A control tray hangs between two columns under the table of a test station. Design the column; we need 40 a year.

It stands on a sill and reaches the table's underside, 695 mm higher. Two M8 screws enter it from each end, 40 mm apart across the track: 18 mm deep from the sill, 20 mm from the table.

Heights from the sill: the tray's flange takes M8 screws at 75 and 575 mm, in line with one of the end screws. One column also carries a switching unit on its narrow side, with M8 screws at 34 and 236 mm. The other carries an air service unit, with two M8 screws 40 mm apart at 551 mm. Both columns must be interchangeable. Tray and gear weigh about 30 kg together, and the tray's height may need adjusting on site.

The end screws are 40 mm apart, and so are the air unit's. A double slotted profile, 80 × 40 mm, has its cores and its slots at just that pitch, so every screw meets either a core or a slot.

The profile is sawn to 695 mm. Both cores are tapped M8 at each end, 22 mm deep, which takes the 20 mm of the table's screws with 2 mm to spare. No other holes are needed: tray, switching unit and air unit hang on slot nuts and can be shifted in height. Because nothing is drilled in the sides, one piece serves both places and either end can be up.

Half of 30 kg is 150 N on each column, which is little for this section. Its size comes from the screw pitch and not from strength.

The part in FreeCAD (millimetres):

```python
"""Upright."""

import math
import FreeCAD as App
import Part
from FreeCAD import Vector

PROFILE = 40
SLOT_W, SLOT_LIP, SLOT_INSIDE, SLOT_DEEP, CORE_D = 8.2, 4.5, 20, 12.2, 6.8  # 40 series, slot 8, core for M8
TABLE_Z, TABLE_T = 845, 15
CASTOR_H = 83
CASTOR_PLATE_T = 12
FRAME_Z, FRAME_TOP = CASTOR_H + CASTOR_PLATE_T, TABLE_Z - TABLE_T
LEG_L = FRAME_TOP - FRAME_Z
CORE_THREAD = 22
UPRIGHT_L = LEG_L - PROFILE
UPRIGHT_CORES = [(-PROFILE / 2, 0), (PROFILE / 2, 0)]


def bore(d, spots, z, depth):
    """Cylinders to cut, from z up, one at each spot."""
    return [Part.makeCylinder(d / 2, depth, Vector(x, y, z)) for x, y in spots]


def prism(points, length):
    """Extrudes a closed outline, drawn in x, y, along z."""
    wire = Part.makePolygon([Vector(x, y, 0) for x, y in points + points[:1]])
    return Part.Face(wire).extrude(Vector(0, 0, length))


def profile_section(cells):
    """Outline, voids and cores of a slotted profile that is one or two cells wide."""
    h = PROFILE / 2
    centres = [(PROFILE * k - h * (cells - 1), 0) for k in range(cells)]
    half = [(SLOT_W / 2, h), (SLOT_W / 2, h - SLOT_LIP), (SLOT_INSIDE / 2, h - SLOT_LIP), (SLOT_INSIDE / 2, 12.5), (5.3, h - SLOT_DEEP)]
    slot = half + [(-u, v) for u, v in half[::-1]]
    points, voids = [], []
    for quarter, row in enumerate((centres[::-1], centres[:1], centres, centres[-1:])):
        c, s = round(math.cos(quarter * math.pi / 2)), round(math.sin(quarter * math.pi / 2))
        about = lambda spots, x: [(x + u * c - v * s, u * s + v * c) for u, v in spots]
        for x, _ in row:
            points += about(slot, x)
        points += about([(1 - h, h), (-h, h - 1)], row[-1][0])
        voids.append(about([(-18, 12), (-12, 12), (-12, 18), (-18, 18)], row[-1][0]))
    if cells == 2:
        side = [(7.5, -17.5), (7.5, -11), (13, -5), (13, 5), (7.5, 11), (7.5, 17.5)]
        voids.append(side + [(-u, -v) for u, v in side])
    return points, voids, centres


def profile(cells, length):
    points, voids, centres = profile_section(cells)
    shape = prism(points, length)
    for void in voids:
        shape = shape.cut(prism(void, length))
    return shape.cut(bore(CORE_D, centres, 0, length))


upright = profile(2, UPRIGHT_L)
upright = upright.cut(
    bore(8, UPRIGHT_CORES, 0, CORE_THREAD) + bore(8, UPRIGHT_CORES, UPRIGHT_L - CORE_THREAD, CORE_THREAD)
)  # M8

result = upright
Part.show(result)
```
